Two rotors on one side of a quadcopter need a shroud that guards the blades and serves as landing feet. The same piece, turned half round, fits the other side. Datum: midway between the rotors, floor z = 0, outboard is -y.

- Rotors at (±46, 0), 76 mm across, tips at z = 25.
- Frame plate: 3 mm thick, top at z = 6. Its 7 mm wide arms have round ends centred on (±72.3, -36.5), pointing 54° from x. Each end, and the frame at (0, 0), has a 2.4 mm screw hole.
- Pillars of 5 mm at (±45.5, 51); only z = 31 to 37 is free on them. No play.
- A light bar, 34 × 7 × 1.2 mm, faces outboard at y = 35.5, z = 26.5, held by 2.5 mm ties at x = ±14.5.
- Loads: 50 N inward on the outer lip; 60 N upward on one foot.
- Stay within x = ±105 and y = -61.
- 240 a year, without tooling cost.

Blade clearance decides the material. PETG is stiff enough to hold a small gap under a push, though a hard crash can crack it. Printing avoids a mould.

Each ring has a 79 mm throat, 1.5 mm clear of the blades and straight from z = 21 to 29. Above that it opens into a bell mouth with a round 96 mm lip. The wall thins to a 1.8 mm skirt to save mass. The rings overlap by 4 mm, so they print as one piece, lip down, with throats and posts upright.

Each corner post is 6 mm thick and backed by a 3.6 mm web to the skirt. Its foot drops over the arm's end with 0.3 mm of play on each side. Pilot holes of 1.8 mm in all three posts take tapping screws from below.

Two eyes, 6 mm tall, fill the free height on the pillars. Six ribs in each leave 4.95 mm, a light press fit. Two lugs seat the light bar, with slots for its ties.

The part in CadQuery (millimetres):

```python
"""Duct pair. The left pair, about the middle post; the right pair is the same piece turned round."""

import math
import cadquery as cq

MOTOR_X, MOTOR_Y = 46, 64
STANDOFF_X, STANDOFF_Y = 45.5, 13
STANDOFF_D = 5
PLATE_Z = 3
PLATE_T = 3
DECK = PLATE_Z + PLATE_T
DIAGONAL = math.degrees(math.atan2(MOTOR_Y, MOTOR_X))
MOTOR_R = math.hypot(MOTOR_X, MOTOR_Y)
CORNERS = [(-1, -1), (1, -1), (1, 1), (-1, 1)]  # front left, rear left, rear right, front right
TIP_W = 7
NODE_D = 7
THROAT_R, LIP_R, SKIRT_T = 39.5, 48, 1.8  # 1.5 clear of the blade tips, since a PETG throat does not yield to them
SKIRT_Z, THROAT_Z, RIM_Z = 21, 29, 37
LIP_NOSE, CROWN_W = 3, 1.5
POST_TOP = RIM_Z - LIP_NOSE - 0.5
POST_R, POST_D, MID_POST_D, WEB_T = 45, 6, 5.5, 3.6
WEB_Z, MID_FLARE_H = 8, 4
FOOT_ROWS = [(0, 9.6, 12), (1.2, 10.8, 14), (3.5, 11.5, 15), (6.5, 11.5, 15), (9, 9.6, 12), (11, 7.2, 8), (13.5, 6.2, 6.4)]  # z, along the arm, across it
POST_PILOT_D, POST_PILOT_L = 1.8, 10
EYE_D, EYE_BORE, EYE_Z, EYE_TAB_W, EYE_TAB_FLARE = 7.8, 5.4, 31, 14, 24
RIBS, RIB_W, RIB_L, RIB_TIGHT = 6, 0.9, 3, 0.05
RIB_BORE = STANDOFF_D - RIB_TIGHT
LEAD_IN = 0.3
SLIDE_PLAY = 0.3  # round and between printed pieces
LED_H = 7
LED_Y = 28.5
LED_Z = 26.5
TIE_X = 14.5
TIE_W = 2.5
TIE_T = 0.8
LUG_W, LUG_T = 4.5, 3


def polar(radius, angle):
    return radius * math.cos(math.radians(angle)), radius * math.sin(math.radians(angle))


def four(x, y):
    return [(sx * x, sy * y) for sx, sy in CORNERS]


def heading(sx, sy):
    """The direction of the arm in that corner."""
    return math.degrees(math.atan2(sy * MOTOR_Y, sx * MOTOR_X))


POSTS = four(*polar(MOTOR_R + POST_R, DIAGONAL))


def ribbed_bore(length):
    """The room for a standoff: a bore with a band of ribs and a lead-in at each end."""
    crest, mouth = RIB_BORE / 2, EYE_BORE / 2 + LEAD_IN
    ribs = cq.Workplane("XY").polarArray(EYE_BORE / 2, 0, 360, RIBS).rect(EYE_BORE / 2, RIB_W).extrude(length)
    bore = (
        cq.Workplane("XY")
        .circle(EYE_BORE / 2)
        .extrude(length)
        .cut(ribs)
        .union(cq.Workplane("XY").circle(crest).extrude(length))
    )
    if length > 2 * RIB_L:
        bore = bore.union(cq.Workplane("XY", origin=(0, 0, RIB_L)).circle(EYE_BORE / 2).extrude(length - 2 * RIB_L))
    for z, inward in ((0, 1), (length, -1)):
        bore = bore.union(
            cq.Solid.makeCone(mouth, mouth - 2 * LEAD_IN, 3 * LEAD_IN, cq.Vector(0, 0, z), cq.Vector(0, 0, inward))
        )
    return bore


def duct_ring():
    """One ring: a straight throat, a bell mouth, a round lip, and a hollow flank down to the skirt."""
    crown = LIP_R - LIP_NOSE
    nose_x, nose_z = polar(LIP_NOSE, -55)
    under = (crown + nose_x, RIM_Z - LIP_NOSE + nose_z)
    return (
        cq.Workplane("XZ")
        .moveTo(THROAT_R + SKIRT_T, SKIRT_Z)
        .lineTo(THROAT_R, SKIRT_Z)
        .lineTo(THROAT_R, THROAT_Z)
        .bezier(
            [(THROAT_R, RIM_Z - LIP_NOSE), (THROAT_R + SKIRT_T, RIM_Z), (crown - CROWN_W, RIM_Z)],
            includeCurrent=True,
        )
        .lineTo(crown, RIM_Z)
        .tangentArcPoint(under, relative=False)
        .spline([(THROAT_R + SKIRT_T, SKIRT_Z)], tangents=[polar(1, -55 - 90), (0, -1)], includeCurrent=True)
        .close()
        .revolve(360, (0, 0, 0), (0, 1, 0))
    )


def duct_leg():
    """Foot, post and web, with the arm along +x and the post on the z axis."""
    rows = [
        cq.Wire.makeEllipse(along / 2, across / 2, cq.Vector(0, 0, z), cq.Vector(0, 0, 1), cq.Vector(1, 0, 0))
        for z, along, across in FOOT_ROWS
    ]
    foot = cq.Workplane(obj=cq.Solid.makeLoft(rows))
    post = cq.Workplane("XY", origin=(0, 0, DECK)).circle(POST_D / 2).extrude(POST_TOP - DECK)
    skirt = THROAT_R + SKIRT_T / 2 - POST_R
    web = (
        cq.Workplane("XZ")
        .polyline([(skirt + 0.5, WEB_Z), (0, WEB_Z), (0, EYE_Z - 1), (skirt, EYE_Z - 1), (skirt, SKIRT_Z + 1)])
        .close()
        .extrude(WEB_T / 2, both=True)
    )
    return foot.union(post).union(web)


ring, leg, bore = duct_ring(), duct_leg(), ribbed_bore(RIM_Z - EYE_Z)
posts = [(x, y + MOTOR_Y) for x, y in POSTS[:2]]
places = [cq.Location((x, y, 0), (0, 0, 1), heading(*corner)) for (x, y), corner in zip(posts, CORNERS)]
eye_y, lug_y = MOTOR_Y - STANDOFF_Y, MOTOR_Y - LED_Y

duct = ring.translate((-MOTOR_X, 0, 0)).union(ring.translate((MOTOR_X, 0, 0)))
for place in places:
    duct = duct.union(leg.val().moved(place))
duct = duct.union(
    cq.Workplane("XY", origin=(0, 0, DECK))
    .circle(MID_POST_D / 2)
    .extrude(POST_TOP - DECK)
    .union(cq.Solid.makeCone(NODE_D / 2, MID_POST_D / 2, MID_FLARE_H, cq.Vector(0, 0, DECK), cq.Vector(0, 0, 1)))
)

# eyes for the standoffs
tab_l = eye_y - LIP_R + LIP_NOSE + 1
tab_top = EYE_TAB_W / 2 - tab_l * math.tan(math.radians(EYE_TAB_FLARE))
eye = (
    cq.Workplane("XY")
    .polyline([(-EYE_TAB_W / 2, -tab_l), (EYE_TAB_W / 2, -tab_l), (tab_top, 0), (-tab_top, 0)])
    .close()
    .extrude(RIM_Z - EYE_Z)
    .union(cq.Workplane("XY").circle(EYE_D / 2).extrude(RIM_Z - EYE_Z))
)
for side in (-1, 1):
    duct = duct.union(eye.translate((side * STANDOFF_X, eye_y, EYE_Z)))

# seats of the LED bar
duct = duct.union(
    cq.Workplane("XY", origin=(0, lug_y - LUG_T / 2, LED_Z - LED_H / 2))
    .rarray(2 * TIE_X, 1, 2, 1)
    .rect(LUG_W, LUG_T)
    .extrude(POST_TOP - LED_Z + LED_H / 2)
)
# ways for its ties
duct = duct.cut(
    cq.Workplane("XY", origin=(0, lug_y - LUG_T - (TIE_T + 0.6) / 2, SKIRT_Z))
    .rarray(2 * TIE_X, 1, 2, 1)
    .rect(TIE_W + 0.6, TIE_T + 0.6)
    .extrude(RIM_Z)
)

# each foot drops over its arm's tip; open below
pocket_w = TIP_W + 2 * SLIDE_PLAY
mouth_w = pocket_w + 2 * LEAD_IN
pocket = (
    cq.Workplane("XY")
    .center(-TIP_W, 0)
    .slot2D(2 * TIP_W + pocket_w, pocket_w)
    .extrude(DECK)
    .union(
        cq.Workplane("XY")
        .center(-TIP_W, 0)
        .slot2D(2 * TIP_W + mouth_w, mouth_w)
        .extrude(2 * LEAD_IN, taper=45)
    )
)
for place in places:
    duct = duct.cut(pocket.val().moved(place))

duct = duct.cut(
    cq.Workplane("XY", origin=(0, 0, DECK))
    .pushPoints(posts + [(0, 0)])
    .circle(POST_PILOT_D / 2)
    .extrude(POST_PILOT_L)
)
for side in (-1, 1):
    duct = duct.cut(bore.translate((side * STANDOFF_X, eye_y, EYE_Z)))

result = duct
```
